- Fixes a moulded two-cell battery holder to the flat top of a circuit board, in a kit that a child puts together by hand.
- Holder's underside, from its centre: flat, but with openings through the floor from 11.15 outward on both long sides, slots from 26.3 outward at both ends, and a groove 7 wide along the middle.
- Load: pulling out the thickest cell lifts the holder with about 14 N for a moment, 7.3 to one side of its middle. Holder and cells weigh about 55 g and may hang upside down.
- Indoors, dry.
- The board's top has no copper or solder here.
- 100,000 a year.

A child has to fix the holder without tools, and both faces are flat, so a double-sided foam pad suits. It is polyethylene foam, 0.5 thick, which takes up small unevenness in the moulding.

The pad is 22 x 52. Its long edges stop 0.15 short of the openings in the holder's floor and its ends 0.3 short of the slots, so no bare adhesive lies open to dirt if the pad is laid true. Laid by hand it may sit 0.5 off, and then a strip about 0.35 wide shows in the openings on one side. That strip gathers dust, but it is under 2% of the stuck area. The middle groove takes 7 mm of the width out of use, which leaves 15 x 52 = 780 mm² stuck. A 14 N pull then averages 0.018 N/mm² on the adhesive and, being off centre, reaches about 0.043 at the near edge, for a moment only.

The outline is a plain rectangle for a steel-rule die. Its corners have a radius of 1, as a sharp corner is where a pad starts to peel.

The part in FreeCAD (millimetres):

```python
"""Holder tape."""

import FreeCAD as App
import Part
from FreeCAD import Vector

TAPE_T, TAPE_R = 0.5, 1
HOLDER_TAPE = (22, 52)

width, length = HOLDER_TAPE
tape = Part.makeBox(width, length, TAPE_T, Vector(-width / 2, -length / 2, 0))

vertical_edges = [
    e for e in tape.Edges
    if abs(e.Vertexes[0].Z - e.Vertexes[-1].Z) > TAPE_T / 2
]
result = tape.makeFillet(TAPE_R, vertical_edges)

Part.show(result)
```
